A small wooden toy car, built by a child from a kit, has a side member along each flank. This is that member; 100,000 are needed a year.

Heights are from the floor, lengths from the middle of the wheelbase.
- Two steel axles, 2 mm thick, turn in it at 42 mm ahead and 42 mm behind, 15 mm up. There is no separate bearing.
- A flat top face at 19 mm carries a deck from 1 to 49 mm ahead, and a cross bar that the builder slides along to set the gears.
- Its outer face stands 32.5 mm from the car's centreline. A wheel hub runs 0.5 mm outside it.
- Room: 12 mm wide, at least 5 mm clear of the floor, and no longer than the 114 mm over the wheels.
- A child leaning on one side puts 50 N on it.
- Left and right must be interchangeable.

With 50 N at mid-span, the bending moment is 50 x 84/4 = 1050 N mm. A 10 mm square pine strip with 1 mm rounded edges sees about 6.5 MPa, which pine carries easily, and it fits the 12 mm of room.

The wood itself is the bearing. Each hole is 2.2 mm, giving the 2 mm axle 0.2 mm of play, and runs 9.4 mm between its eased mouths. The 0.3 mm countersinks remove the splintered edge and help the axle in.

The holes lie 4 mm under the top face, as the axle and deck heights require. That leaves 2.9 mm of wood above each hole and 4.9 mm below. At 100 mm long, the rail keeps 8 mm from hole centre to end and stays inside the wheels.

The strip is sawn to length, and both holes are drilled in one jig, so the wheelbase matches on both sides. The top has no notch, so the cross bar can slide. The piece is symmetrical end to end and fits either side.

The model, in build123d:

```python
"""Rail. The origin is the middle of the strip, 14 mm above the floor and midway between the axles; z points up."""

from build123d import *

WHEELBASE = 84
LEAD_IN = 0.3  # at the mouths of bores
STRIP = 10  # square pine strip
STRIP_R = 1
RAIL_L = 100
RAIL_HOLE_D = 2.2  # behind its eased mouth
RAIL_HOLE_DROP = 4  # below the face that carries the deck

with BuildPart() as rail:
    with BuildSketch(Plane.YZ):
        RectangleRounded(STRIP, STRIP, STRIP_R)
    extrude(amount=RAIL_L / 2, both=True)
    with Locations(Plane.XZ.offset(STRIP / 2), Plane((0, STRIP / 2, 0), (-1, 0, 0), (0, 1, 0))):
        with Locations(*[(side * WHEELBASE / 2, STRIP / 2 - RAIL_HOLE_DROP) for side in (-1, 1)]):
            CounterSinkHole(RAIL_HOLE_D / 2, RAIL_HOLE_D / 2 + LEAD_IN, STRIP, 90)

result = rail.part
```
